- Joins the leg drive of a rehabilitation trainer to its welded base. Two blocks, 249 mm apart along the base, carry the drive's two plates.
- Datum: the machine's middle plane and the top edge of the base's side plates.
- Base side plates: 3 mm steel, inner faces 50.8 mm apart, below the datum edge.
- Drive plates: 4.76 mm steel, inner faces 35.9 mm apart, starting 1.2 mm above the datum edge. The right one must come off sideways for belt changes, so its fixing has to undo from outside.
- Load: 1,000 N on one pedal, 150 mm off the middle plane. The pedals' shaft lies 106 mm in front of the nearer block.
- Indoor use, wiped daily.
- 1,600 a year.

The pedal load tips the drive sideways with 150 N m. Across plates 40.6 mm apart that is 3.7 kN up on one and down on the other, and 4.2 kN on the worse one with its half of the load itself. The shaft overhangs the blocks, so the nearer block takes 4.2 x 355 / 249 = 6.0 kN from that plate.

The two pairs of plates stand at different widths, so the block is stepped. It is 38.1 mm square mild steel bar, sawn 50.8 long to fit between the base plates, where it is welded. Above the step both ends are milled back, leaving a tongue 35.9 wide and 19 high between the drive plates. The step lies 0.6 mm below the base's edge, so the drive plates clear it.

Two M6 threads run right through the tongue, 22 mm apart and 11 above the step. Two screws a side take about 3 kN each and stop the plate turning on the block. The holes are drilled and tapped from a template after welding, because weld shrinkage would otherwise move them.

CAD program (build123d, mm):

```python
"""Cheek block. Y = 0 is the step, 0.6 below the top edge of the base's side plates; Z = 0 is the machine's middle plane."""

from build123d import *

RIGHT, LEFT = 1, -1
SIDES = (RIGHT, LEFT)
PLATE = 4.76
WALL = 2.5  # plastic covers
SPINE_HALF = 25.4
BLOCK = 38.1
BLOCK_TONGUE = 19
BLOCK_SCREWS = ((-11, 11), (11, 11))
COVER_HALF = 25.2
CHEEK_OUT = COVER_HALF - WALL
CHEEK_IN = CHEEK_OUT - PLATE

with BuildPart() as block:  # welded between the base's side plates, outside the loops of the drive's belts
    with Locations((0, BLOCK_TONGUE)):
        Box(BLOCK, BLOCK, 2 * SPINE_HALF, align=(Align.CENTER, Align.MAX, Align.CENTER))
    with Locations(*[(0, 0, s * SPINE_HALF) for s in SIDES]):
        Box(BLOCK, BLOCK, 2 * (SPINE_HALF - CHEEK_IN), align=(Align.CENTER, Align.MIN, Align.CENTER), mode=Mode.SUBTRACT)
    with Locations(*BLOCK_SCREWS):
        Hole(3)

result = block.part
```
